Two opposed air muscles twist the forearm. Their upper ends lie on the outside of the elbow, above the edge of the forearm sleeve, and pull toward the wrist. This part holds those ends up.

All distances run down the forearm from the elbow axis. The sleeve's edge is at 52 mm. The middles of the muscles' first tubes are at 24 and 25 mm, 23 degrees behind this part's middle and 18 degrees in front of it. Each tube is 60 mm long and lies along the arm, with its top leaning away from the other tube. Its wires are to be sewn to this part from about the elbow axis to 48 mm down; at the top they reach 39 degrees behind the part's middle and 30 degrees in front of it. The part lies on the sleeve's outer face, a cone of 47.3 mm radius at the axis and 40.1 mm at 90 mm. A cloth tail 25 mm wide is sewn to its top, 24 degrees forward of the middle.

Each muscle pulls with up to 80 N; one works while the other is vented. The part must take stitches and be bearable against an arm. Quantity: 50 a year.

The pull pushes this part down toward the sleeve, so webbing would simply fold. It has to work as a short column, free for the 28 mm between the tubes' middles and the sleeve edge.

I use 1 mm PET stiffener with a cloth face, which a needle can pass. Each muscle pulls on its own half of the sheet. Flat, a half would buckle at about 20 N. Bent to the arm over its 40-degree arc, it stands about 180 N (Euler, one end fixed, 2.5 GPa), against 80 N, without help from the other half. The curve does the work, and the sheet stays thin.

It is 90 mm long, from the elbow axis down, so 38 mm lies on the sleeve for the seams. The blank is cut flat and bent hot over a form of the forearm, with the same taper, so that both edges lie down.

The whole sheet spans 80 degrees. What is called the middle above is +x in the model; the sheet's own middle lies 5 degrees behind it, so the sheet reaches 35 degrees in front of +x and 45 degrees behind. That leaves at least 4 mm of sheet beside the top of each seam, clear of the corners. A sheet that reached only 20 degrees to either side of +x would leave about 60% of the rear tube's seam and 40% of the front one's with no stiff sheet under them.

Its upper corners stand on a stiff edge over the bare elbow, where square ones can chafe. They are rounded to 5 mm, and the edge above the sleeve is bound in soft tape, which is sewn on before the muscles.

The model, in build123d:

```python
"""Forearm anchor."""

from build123d import *

FOREARM_R = 41.5
FOREARM_CONE_AT = 50
FOREARM_TAPER = 0.08
WEB_T = 1
SLEEVE_T = 2
CUFF_SQUEEZE = 0.2
SLEEVED = SLEEVE_T - CUFF_SQUEEZE


def forearm_r(down):
    return FOREARM_R - FOREARM_TAPER * (down - FOREARM_CONE_AT)


def on_sleeve(top, height, lift, thickness, arc):
    return forearm_r(top) + lift, forearm_r(top + height) + lift, height, thickness, arc


FOREARM_ANCHOR = on_sleeve(0, 90, SLEEVED, WEB_T, 80)  # stiff, to hold the first tubes above the sleeve against their pull toward the wrist
ANCHOR_BACK = 5  # degrees from +x to the sheet's middle, toward the back of the arm, which is at +y
ANCHOR_CORNER = 5  # the upper corners lie over the bare elbow; the edge above the sleeve is bound in soft tape


def wrap(top_r, bottom_r, height, thickness, arc):
    """Cloth round a limb, downward from z = 0, with its middle at +x."""
    with BuildPart() as cloth:
        with BuildSketch(Plane.XZ.rotated((0, 0, -arc / 2))):
            Polygon((bottom_r, -height), (bottom_r + thickness, -height), (top_r + thickness, 0), (top_r, 0), align=None)
        revolve(revolution_arc=arc)
    return cloth.part


with BuildPart() as anchor:
    add(Rot(0, 0, ANCHOR_BACK) * wrap(*FOREARM_ANCHOR))
    fillet(anchor.edges().filter_by(GeomType.LINE).group_by(Axis.Z)[-1], ANCHOR_CORNER)

result = anchor.part
```
